A 3D camera of 0.7 kg has to ride beside the tool on a robot's flange and keep its aim at up to 3 g, gravity included. Take the centre of the flange face as datum, with z pointing into the arm: four M6 screws and a 6 mm pin lie on a 50 mm circle, the screws at 45° and the pin on +x, and a tool with a 63 mm face clamps this part against the flange while its 31.44 mm pilot passes through into the flange. The space for this part between flange and tool is 5 mm. The camera's flat back stands in the plane y = −54, with M4 threads at x = ±25 and z = −27 and −50, and its centre of mass at y = −80; 1,000 a year.

One plate with one bend joins the two faces, which stand at right angles. It is laser cut from 5 mm 5052-H32, the thickness of the space, in an alloy that bends without cracking at the 8 mm inside radius.

The plate is 70 mm wide, rounded over the flange. At the edge of the clamped face the camera acts 48.5 mm out: 0.7 kg x 3 x 9.81 x 0.0485 m = 1.0 N m on 292 mm³, or 3.4 MPa. The plate is thick for stiffness, not strength. The bend starts 9.5 mm outside the clamped face, so the clamp lies on flat metal.

The centre hole is 31.8 mm and the pin's 6.3 mm. Both clear their neighbours, so the tool is located by the flange and not by this plate. Four 4.5 mm holes in the leg take the camera's screws, and the leg ends at z = −60.

The part in OpenSCAD (millimetres):

```openscad
// Camera bracket. The axes are the brief's, but the origin lies 105 mm further into the arm: the flange face is at z = -105.

$fn = 180;
eps = 0.2;

FLANGE_FACE = 105;
CLEAR_4 = 4.5;
CLEAR_6 = 6.6;
FLANGE_BOLT_R = 25;
FLANGE_RECESS_R = 15.75;
FLANGE_PIN = 6;
CAMERA_BACK = -54;
BRACKET_T = 5;
BRACKET_BEND = 8;
BRACKET_WIDTH = 70;
BRACKET_LOW = -165;
CAMERA_SCREWS = [for (x = [-25, 25], z = [-132, -155]) [x, z]];
ADAPTER_TOP = -FLANGE_FACE - BRACKET_T;

top = -FLANGE_FACE;
half = BRACKET_WIDTH / 2;

function polar(r, angle) = [r * cos(angle), r * sin(angle)];
function spaced(count) = [for (k = [0 : count - 1]) (k + 0.5) * 360 / count];

TOOL_BOLT_SPOTS = [for (a = spaced(4)) polar(FLANGE_BOLT_R, a)];
TOOL_PIN_SPOT = polar(FLANGE_BOLT_R, 0);
// [position, diameter]
BRACKET_HOLES = concat(
    [[[0, 0], 2 * FLANGE_RECESS_R + 0.3], [TOOL_PIN_SPOT, FLANGE_PIN + 0.3]],
    [for (p = TOOL_BOLT_SPOTS) [p, CLEAR_6]]
);

// The bent sheet seen from the side, as (y, z).
module side() {
    bend = [CAMERA_BACK + BRACKET_T + BRACKET_BEND, ADAPTER_TOP - BRACKET_BEND];
    steps = 48;
    polygon(concat(
        [[0, top]],
        [for (i = [0 : steps]) bend + polar(BRACKET_BEND + BRACKET_T, 90 + 90 * i / steps)],
        [[CAMERA_BACK, BRACKET_LOW], [CAMERA_BACK + BRACKET_T, BRACKET_LOW]],
        [for (i = [0 : steps]) bend + polar(BRACKET_BEND, 180 - 90 * i / steps)],
        [[0, ADAPTER_TOP]]
    ));
}

// A hole through the sheet, up along z from its near face.
module drill(d) {
    translate([0, 0, -eps])
        cylinder(d = d, h = BRACKET_T + 2 * eps);
}

difference() {
    union() {
        rotate([90, 0, 90])
            linear_extrude(height = BRACKET_WIDTH, center = true)
                side();
        translate([0, 0, ADAPTER_TOP])
            cylinder(r = half, h = BRACKET_T);
    }

    for (hole = BRACKET_HOLES)
        translate([hole[0][0], hole[0][1], ADAPTER_TOP])
            drill(hole[1]);

    for (p = CAMERA_SCREWS)
        translate([p[0], CAMERA_BACK, p[1]])
            rotate([-90, 0, 0])
                drill(CLEAR_4);
}
```
